- Final drive gear of a small tracked toy, plugged onto the front axle by a child.
- Partner: 20 teeth, module 1, 20 degrees, 30.0 mm away. The ratio is 2:1 down.
- Axle: a cross 7.5 mm over its arms, which are 2.4 mm thick. The gear must grip it by itself yet come off by hand.
- Along the axle, a beam's face lies 1 mm inside the gear's inner face. A wheel's 10.4 mm hub seats against the outer end, 9 mm further out. That hub's end may carry a small moulding mark over one arm of its bore.
- Torque 33 mN m at 130 rpm, 100 mN m when the tracks are held.
- The floor is 26.8 mm below the axle, and objects 5 mm high must pass under.
- Dry, indoors, 30,000 a year.

Twice 20 teeth gives 40, and a tip radius of 21 mm. That leaves 5.8 mm above the floor, enough for the 5 mm objects.

At stall the tooth force is 100 / 20 = 5 N. The teeth have full height over only 2.8 mm and then run out in a bevel on the outer side. Even on that width, with a form factor of 0.4, the root sees about 4.5 MPa. Acetal carries this and runs without grease.

The gear is moulded with a 1.6 mm web between rim and hub, so that no section is thick enough to pull the teeth out of round. Four round holes pierce the web.

The hub is 10.4 mm across and 9 mm long. Its flanks turn the axle with 0.08 mm of play, while two pads squeeze one pair of arms by 0.16 mm to hold the gear in place. Four notches, 0.7 mm deep, in the outer end keep the wheel's moulding mark from holding the two apart.

CAD program (CadQuery, mm):

```python
"""Large gear."""

from math import acos, cos, degrees, pi, radians, sin, tan
import cadquery as cq

DRAFT = 0.75
BORE = 7.7
LEAD = 0.3
AXLE, AXLE_ARM, AXLE_PLAY = 7.5, 2.4, 0.08  # cross section, and its play in a hub
AXLE_GRIP, PAD_RAMP = 0.16, 0.8  # two pads in the springy end of a wheel's or loose gear's hub squeeze one pair of arms
PRESSURE_ANGLE = 20
MODULE = 1.0
BACKLASH = 0.16
LARGE_TEETH = 40
GEAR_WIDTH, GEAR_WEB, GEAR_RIM, HUB = 9.0, 1.6, 1.5, 10.4
GEAR_FACE = (0.5, 1.2, 4.0, 8.0)  # teeth start, reach full height, begin their bevel and end
GEAR_MIDDLE, GEAR_PADS = 3.0, (5.2, 8.0)
GATE_NOTCH = 0.7  # across a gear hub's end at each arm of its bore: it clears the gate mark of the wheel that seats there
GEAR_WINDOWS = 11.2  # radius on which the large gear's four holes lie


def polar(length, angle):
    return length * cos(radians(angle)), length * sin(radians(angle))


def lean(height, angle=DRAFT):
    return height * tan(radians(angle))


def turned(points):
    """A body of revolution about z, from (radius, z) points."""
    return cq.Workplane("XZ").polyline(points).close().revolve(360, (0, 0, 0), (0, 1, 0))


def cross(arm, across, height):
    """A bar of the axle's section, standing on z = 0."""
    return (
        cq.Workplane().rect(across + 1, arm).extrude(height)
        .union(cq.Workplane().rect(arm, across + 1).extrude(height))
        .edges("|Z").edges(cq.selectors.BoxSelector((-arm, -arm, -1), (arm, arm, height + 1)))
        .fillet(0.5)
        .intersect(cq.Workplane().circle(across / 2).extrude(height))
    )


def cross_bore(height, pads):
    """A hub's bore, entered at z = 0 through a lead-in. Its flanks turn the axle; pads grip the arms that lie along x between these two heights."""
    (low, high), r, free = pads, (AXLE - AXLE_GRIP) / 2, (AXLE + AXLE_PLAY) / 2 + 0.02
    pad = turned([(free, low - PAD_RAMP), (r, low), (r, high), (free, high + PAD_RAMP)]).intersect(
        cq.Workplane(origin=(0, 0, (low + high) / 2)).box(2 * AXLE, AXLE_ARM + 1, 2 * AXLE)
    )
    lead_in = turned([(0, 0), (AXLE / 2 + LEAD, 0), (AXLE / 2 - 1, 1 + LEAD), (0, 1 + LEAD)])
    return cross(AXLE_ARM + AXLE_PLAY, AXLE + AXLE_PLAY, height).cut(pad).union(lead_in)


def teeth(count, module=MODULE, backlash=BACKLASH):
    """An involute gear's outline with a tooth on +x."""
    pitch = module * count / 2
    base = pitch * cos(radians(PRESSURE_ANGLE))
    tip, root = pitch + module, pitch - 1.25 * module
    involute = lambda r: tan(acos(base / r)) - acos(base / r)
    half = (module * pi / 2 - backlash / 2) / (2 * pitch) + involute(pitch)
    flank = [(r, degrees(half - involute(r))) for r in (base + (tip - base) * (k / 4) ** 1.5 for k in range(5))]
    foot = flank[0][1]
    outline = cq.Workplane().moveTo(*polar(root, -foot))
    for k in range(count):
        turn = 360 * k / count
        outline = (
            outline.lineTo(*polar(base, turn - foot))
            .spline([polar(r, turn - a) for r, a in flank[1:]], includeCurrent=True)
            .threePointArc(polar(tip, turn), polar(tip, turn + flank[-1][1]))
            .spline([polar(r, turn + a) for r, a in reversed(flank[:-1])], includeCurrent=True)
            .lineTo(*polar(root, turn + foot))
            .threePointArc(polar(root, turn + 180 / count), polar(root, turn + 360 / count - foot))
        )
    return outline.close()


count = LARGE_TEETH

tip, root = MODULE * (count / 2 + 1), MODULE * (count / 2 - 1.25)
z0, z1, z2, z3 = GEAR_FACE
rim, hub, slope = root - GEAR_RIM, HUB / 2, lean(GEAR_WIDTH)
low, high = GEAR_MIDDLE - GEAR_WEB / 2, GEAR_MIDDLE + GEAR_WEB / 2
blank = [(0, 0), (hub, 0), (hub + slope, low), (rim - slope, low), (rim, z0), (tip - 0.8, z0), (tip + 0.1, z1), (tip + 0.1, z2),
         (root - 0.2, z3), (rim, z3), (rim - slope, high), (hub + slope, high), (hub, GEAR_WIDTH), (0, GEAR_WIDTH)]

notch = cq.Workplane(origin=(0, 0, GEAR_WIDTH)).box(
    HUB + 1, AXLE_ARM + AXLE_PLAY, GATE_NOTCH, centered=(True, True, False)
).translate((0, 0, -GATE_NOTCH))
windows = cq.Workplane().polarArray(GEAR_WINDOWS, 0, 360, 4).circle(BORE / 2).extrude(GEAR_WIDTH)

result = (
    teeth(count).extrude(GEAR_WIDTH)
    .intersect(turned(blank))
    .cut(cross_bore(GEAR_WIDTH, GEAR_PADS))
    .cut(notch)
    .cut(notch.rotate((0, 0, 0), (0, 0, 1), 90))
    .cut(windows)
)
```
